- Holds a driven wheel's axle on the side wall of an indoor robot and joins the gearbox to the wall.
- Datum: the wall's outer face, z outward along the axle.
- Wall: 61 mm square opening, with a slot 14 wide that runs up to 62 above the axle and lets the motor's brake lever through; four M6 threads at ±41 × ±15.
- Gearbox: its face is at z 0 inside that opening; pilot 50 × 3 high, four M5 threads on a 70 circle at 45°.
- Bearings: two 25 × 47 × 12, at z 7–19 and 31–43. Retaining ring for a 47 bore, 1.75 thick. Shaft seal 30 × 47 × 7 outside them.
- The wheel's hollow is 168 in diameter; its hub begins at z 55.
- Loads: 200 N of weight at z 47, and up to 2.5 kN when a sill is struck at speed; 40 N m peak gearbox reaction.
- Dust and floor dirt. 400 a year.

Both bearings and the gearbox's pilot must share one axis, so the housing is a turned piece of 6061-T6. The bearing seat, ring groove and outside are cut in one chucking. The pilot's recess opens the other way, so it is bored in a second one, with the barrel held in soft jaws that were bored in place.

Stress does not size it. At 2.5 kN the root of the barrel sees 98 N m, about 9 MPa. The 58 mm outside leaves 5.5 mm round the bearings and 4.25 mm behind the ring groove. It also keeps the barrel 1.7 mm clear of the gearbox screws' heads.

A 42 mm shoulder stops the inner bearing at z 7, and the retaining ring holds the outer one. The seal fills the last 7 mm. At 53 mm long the housing ends 2 mm before the hub.

The flange is 100 mm across and 8 mm thick. Its four M6 screws take the 40 N m at a radius of 43.7 mm, about 230 N each. The M5 screws go in from outside, so gearbox and axle leave the wall as one unit.

The part in CadQuery (millimetres):

```python
"""Axle housing."""

import cadquery as cq

MOTOR_PILOT = 50
MOTOR_PCD = 70
HOUSING_FLANGE_D, HOUSING_FLANGE, HOUSING_D, HOUSING_L, HOUSING_PITCH = 100, 8, 58, 53, (82, 30)
AXLE_BEARING = (25, 47, 12)
AXLE_SEAT_Z = 7
CIRCLIP_GROOVE = 49.5
CIRCLIP_SLOT = 1.85
CLEARANCE = {3: 3.4, 4: 4.5, 5: 5.5, 6: 6.6, 8: 9}
TIGHT = 0.02


def turned(profile):
    """Revolves a profile of (diameter, z) about z."""
    return cq.Workplane("XZ").polyline([(d / 2, z) for d, z in profile]).close().revolve(360, (0, 0), (0, 1))


CIRCLIP_Z = AXLE_SEAT_Z + 3 * AXLE_BEARING[2]
HOUSING_OUTSIDE = [(HOUSING_D - 2, HOUSING_L), (HOUSING_D, HOUSING_L - 1), (HOUSING_D, HOUSING_FLANGE), (HOUSING_FLANGE_D - 1, HOUSING_FLANGE), (HOUSING_FLANGE_D, HOUSING_FLANGE - 0.5), (HOUSING_FLANGE_D, 0.5), (HOUSING_FLANGE_D - 1, 0)]
HOUSING_SEAT = [(AXLE_BEARING[1] + 2, HOUSING_L), (AXLE_BEARING[1] - TIGHT, HOUSING_L - 1), (AXLE_BEARING[1] - TIGHT, AXLE_SEAT_Z), (AXLE_BEARING[1] - 5, AXLE_SEAT_Z)]
HOUSING_PILOT = [(MOTOR_PILOT + 1, 0), (MOTOR_PILOT, 0.5), (MOTOR_PILOT, 3.5), (AXLE_BEARING[1] - 5, 3.5)]

circlip_groove = cq.Workplane("XY", origin=(0, 0, CIRCLIP_Z)).circle(CIRCLIP_GROOVE / 2).extrude(CIRCLIP_SLOT)

housing = (
    turned([*HOUSING_OUTSIDE, *HOUSING_PILOT, *HOUSING_SEAT[::-1]])
    .cut(circlip_groove)
    .copyWorkplane(cq.Workplane("XY", origin=(0, 0, HOUSING_FLANGE)))
    .rarray(*HOUSING_PITCH, 2, 2)
    .hole(CLEARANCE[6], HOUSING_FLANGE)
    .copyWorkplane(cq.Workplane("XY", origin=(0, 0, HOUSING_FLANGE)))
    .polarArray(MOTOR_PCD / 2, 45, 360, 4)
    .hole(CLEARANCE[5], HOUSING_FLANGE)
)

result = housing
```
